Petrol reaches our carburettor through an AN-6 hose: 9/16-18 thread, 37 degree flare. Design the fitting that joins it to the aluminium housing.

The housing's port is M14 x 1.5, tapped 14 mm deep from a flat seat 23 mm across. That seat is the datum. A copper ring, 14.2 x 22 x 1.5 mm, seals on it and has to be kept central. A finger screen, 8.09 mm outside with an open end, runs on up the gallery from the fitting. The fitting must hold the screen's open end, 6.5 mm inside the datum.

Flow is about 25 l/h. The joint must stay tight at 0.41 bar under engine vibration, and dealers undo it with a spanner to clean the screen. We build 200 carburettors a year, with one fitting each.

Both ends are round and threaded, and a spanner has to grip between them, so the fitting is turned from 19 mm hexagon bar. 6061-T6 matches the housing and is light.

The hexagon is 5.5 mm long, and its face clamps the copper ring. A plain 14 mm pilot, 1.2 mm long, centres the ring; it is shorter than the ring's 1.5 mm, so it does not run into the port's thread. A relief follows, then the M14 thread. The stem is 13 mm long and goes 11.5 mm into the 14 mm port.

The stem's end is bored 8 mm for 5 mm, which grips the screen and stops it on a shoulder 6.5 mm inside the seat. From there a 7.5 mm way runs through. At 25 l/h petrol moves at only 0.16 m/s in it, and the wall in the port thread's relief is still 2.15 mm. The hose end is 14 mm long with the 37 degree cone.

The part in FreeCAD (millimetres):

```python
"""Inlet fitting. The hexagon's face on the copper ring is z = 0; the port's seat, the datum, is z = 1.5, and +z runs into the port."""

import math
import FreeCAD as App
import Part
from FreeCAD import Vector

PORT_D = 14
PORT_HEX_AF, PORT_HEX_L = 19, 5.5
PORT_THREAD_L, PORT_PILOT_L, PORT_RELIEF = 13, 1.2, (11.8, 3)  # the pilot under the head centres the copper ring
FLARE_D = 14.29
FLARE_L = 14
FLARE_NOSE_D = 12
FLARE_CONE = 37
INLET_BORE = 7.5
SCREEN_D = 8
SCREEN_IN = 5
Z = Vector(0, 0, 1)


def drill(piece, at, way, *steps):
    """Cuts a stepped hole into the piece; steps are (diameter, depth)."""
    for d, depth in steps:
        piece = piece.cut(Part.makeCylinder(d / 2, depth, at, way))
    return piece


def half_section(points):
    """A turned piece's half section, from (radius, z) corners."""
    corners = [Vector(r, 0, z) for r, z in points]
    return Part.Face(Part.makePolygon(corners + corners[:1]))


def hexagon(af, z0, z1):
    """A length of hexagon bar, corners on X, with its lower end turned to 30 degrees."""
    r, corner, length = af / 2, af / math.sqrt(3), z1 - z0
    angles = [math.radians(60 * i) for i in range(6)]
    points = [Vector(corner * math.cos(a), corner * math.sin(a), z0) for a in angles]
    bar = Part.Face(Part.makePolygon(points + points[:1])).extrude(Z * length)
    cone = Part.makeCone(r, r + length / math.tan(math.radians(30)), length, Vector(0, 0, z0))
    cone.rotate(Vector(0, 0, 0), Z, 30)  # the cone's seam goes to the middle of a flat
    return bar.common(cone)


def threaded_end(d, z0, length, relief):
    """(radius, z) corners of a threaded stem that stands on a shoulder at z0: relief, thread, chamfer."""
    root, width = relief
    step = (d - root) / 2
    return [(root / 2, z0), (root / 2, z0 + width), (d / 2, z0 + width), (d / 2, z0 + length - step), (root / 2, z0 + length)]


PORT_PILOT = [(PORT_D / 2, 0), (PORT_D / 2, PORT_PILOT_L)]
PORT_STEM = threaded_end(PORT_D, PORT_PILOT_L, PORT_THREAD_L - PORT_PILOT_L, PORT_RELIEF)
FLARE_CONE_L = (FLARE_NOSE_D - INLET_BORE - 0.6) / 2 / math.tan(math.radians(FLARE_CONE))
FLARE_STEM = [*threaded_end(FLARE_D, 0, FLARE_L - FLARE_CONE_L - 0.5, (FLARE_NOSE_D, 2.5)), (FLARE_NOSE_D / 2, FLARE_L - FLARE_CONE_L), (INLET_BORE / 2 + 0.3, FLARE_L)]


def make_port_plug():
    """The head bears at z = 0, and the thread points up."""
    head = hexagon(PORT_HEX_AF, -PORT_HEX_L, 0)
    stem = half_section([(0, 0), *PORT_PILOT, *PORT_STEM, (0, PORT_THREAD_L)]).revolve(Vector(0, 0, 0), Z, 360)
    return head.fuse(stem).removeSplitter()


flare = half_section([(r, -PORT_HEX_L - z) for r, z in [(0, 0), *FLARE_STEM, (0, FLARE_L)]]).revolve(Vector(0, 0, 0), Z, 360)
fitting = make_port_plug().fuse(flare).removeSplitter()
fitting = drill(fitting, Vector(0, 0, PORT_THREAD_L), -Z, (SCREEN_D, SCREEN_IN), (INLET_BORE, PORT_THREAD_L + PORT_HEX_L + FLARE_L))

result = fitting.removeSplitter()
Part.show(result)
```
